- Closes the side of an oil-filled gear case and carries the rear bearing of the output shaft.
- Datum: the case's machined face, outwards positive.
- Case: bore 88 mm, with four M5 threads at x ±37, y ±37 mm.
- Bearing 6203, 40 mm outside, from −8 to +4 mm. The cover must keep it from moving outwards.
- Shaft seal 17 × 30 × 7 mm, from +6 to +13 mm.
- O-ring 84 × 2 mm between cover and case bore.
- A sprocket on the shaft turns from +14.2 mm outwards.
- Load: about 2.3 kN across the bearing.
- Oil inside; wood dust and chain grease outside.
- Yearly need 400.

Bearing, seal and case must share one axis, and oil must stay in. I cast the cover in A356, whose soft foundry tooling suits 400 a year, and turn the fits.

The bearing seat, the 87.92 mm spigot and the flange's face all lie on the inner side, so one chucking cuts them true to each other. The load presses on 40 × 12 mm of seat, so 2,300/480 = 4.8 MPa, which aluminium carries.

The O-ring groove in the spigot is 84.8 mm across. In the 88 mm bore that leaves 1.6 mm for a 2 mm ring, a squeeze of a fifth.

Between bearing and seal stands a lip with a 27 mm hole. It holds the bearing's outer ring. The seal is pressed in from outside, where a fitter can change it once the sprocket is off. The flange is 92 mm square and 7 mm thick. Only the middle rises to 13 mm, just under the sprocket.

The part in FreeCAD (millimetres):

```python
"""Gear cover. The case's machined face, the brief's datum, lies at z = 34; outwards is +z."""

import math

import FreeCAD as App
import Part
from FreeCAD import Vector

DRAFT = 1.2  # on sand castings
STOCK = 2  # left on a cast face that is machined
LEAD = 0.8  # chamfer at the mouth of a seat
CLEAR = {3: 3.4, 4: 4.5, 5: 5.5, 6: 6.6, 8: 9, 10: 11, 12: 13}
BEARING = {6001: (12, 28, 8), 6201: (12, 32, 10), 6202: (15, 35, 11), 6203: (17, 40, 12), 6906: (30, 47, 9)}
UP = Vector(0, 0, 1)
gear_face, gear_bore, gear_screws, gear_cover_half = 34, 88, [(x, z) for x in (-37, 37) for z in (-37, 37)], 46
out_back_y = 26


def panel(half_width, r, z):
    """A square wire with rounded corners at height z."""
    c = half_width - r
    centres = [(c, c), (-c, c), (-c, -c), (c, -c)]
    arcs = [Part.makeCircle(r, Vector(x, y, z), UP, 90 * i, 90 * (i + 1)) for i, (x, y) in enumerate(centres)]
    edges = []
    for i, arc in enumerate(arcs):
        following = arcs[(i + 1) % 4]
        start = arc.valueAt(arc.LastParameter)
        end = following.valueAt(following.FirstParameter)
        edges += [arc, Part.makeLine(start, end)]
    return Part.Wire(edges)


def drafted(half_width, r, parting, up, down, draft=DRAFT):
    """A rounded square on the parting plane, drawn out to both sides with draft."""
    sections = []
    for height in (-down, 0, up):
        inset = abs(height) * math.tan(math.radians(draft))
        sections.append(panel(half_width - inset, r - inset, parting + height))
    return Part.makeLoft(sections, True, True)


def turned(points):
    """A half section of (radius, z) points, revolved about z."""
    wire = Part.makePolygon([Vector(r, 0, z) for r, z in points + points[:1]])
    return Part.Face(wire).revolve(Vector(0, 0, 0), UP, 360)


big_seat = BEARING[6203][1] + 0.01
gear_cover_y, gear_cover_parting, gear_seal_y, o_ring_y = (25, 41, 47), 38, 40, 29.5
gear_cover_inside = [
    (20.8, gear_cover_y[0]),
    (big_seat / 2, gear_cover_y[0] + LEAD),
    (big_seat / 2, out_back_y + 12.2),
    (13.5, out_back_y + 12.2),
    (13.5, gear_seal_y),
    (15, gear_seal_y),
    (15, gear_cover_y[2] - LEAD),
    (15.5, gear_cover_y[2]),
]
gear_spigot_r, o_ring_r = gear_bore / 2 - 0.04, gear_bore / 2 - 1.6
gear_cover_spigot = [
    (gear_spigot_r - 0.6, gear_cover_y[0]),
    (gear_spigot_r, gear_cover_y[0] + 1.2),
    (gear_spigot_r, o_ring_y - 1.4),
    (o_ring_r, o_ring_y - 1.4),
    (o_ring_r, o_ring_y + 1.4),
    (gear_spigot_r, o_ring_y + 1.4),
    (gear_spigot_r, gear_face),
]


def gear_cover_casting():
    plate = drafted(gear_cover_half, 8, gear_cover_parting, gear_cover_y[1] - gear_cover_parting, gear_cover_parting - gear_face + STOCK)
    body = turned([
        (0, gear_cover_y[0] - STOCK),
        (gear_bore / 2 + 1.5, gear_cover_y[0] - STOCK),
        (gear_bore / 2 + 1.8, gear_face),
        (24, gear_cover_y[1]),
        (21, gear_cover_y[1] + 2),
        (20.5, gear_cover_y[2]),
        (0, gear_cover_y[2]),
    ])
    core = turned([(0, 20), (18, 20), (17.5, 32), (14, 35.5), (0, 35.5)])
    return plate.fuse(body).removeSplitter().cut(core)


part = gear_cover_casting()
part = part.cut(turned([(0, 20), (70, 20), (70, gear_face), *gear_cover_spigot[::-1], *gear_cover_inside, (0, gear_cover_y[2])]))
part = part.cut([Part.makeCylinder(CLEAR[5] / 2, 10, Vector(x, y, gear_face), UP) for x, y in gear_screws])

result = part.removeSplitter()
Part.show(result)
```
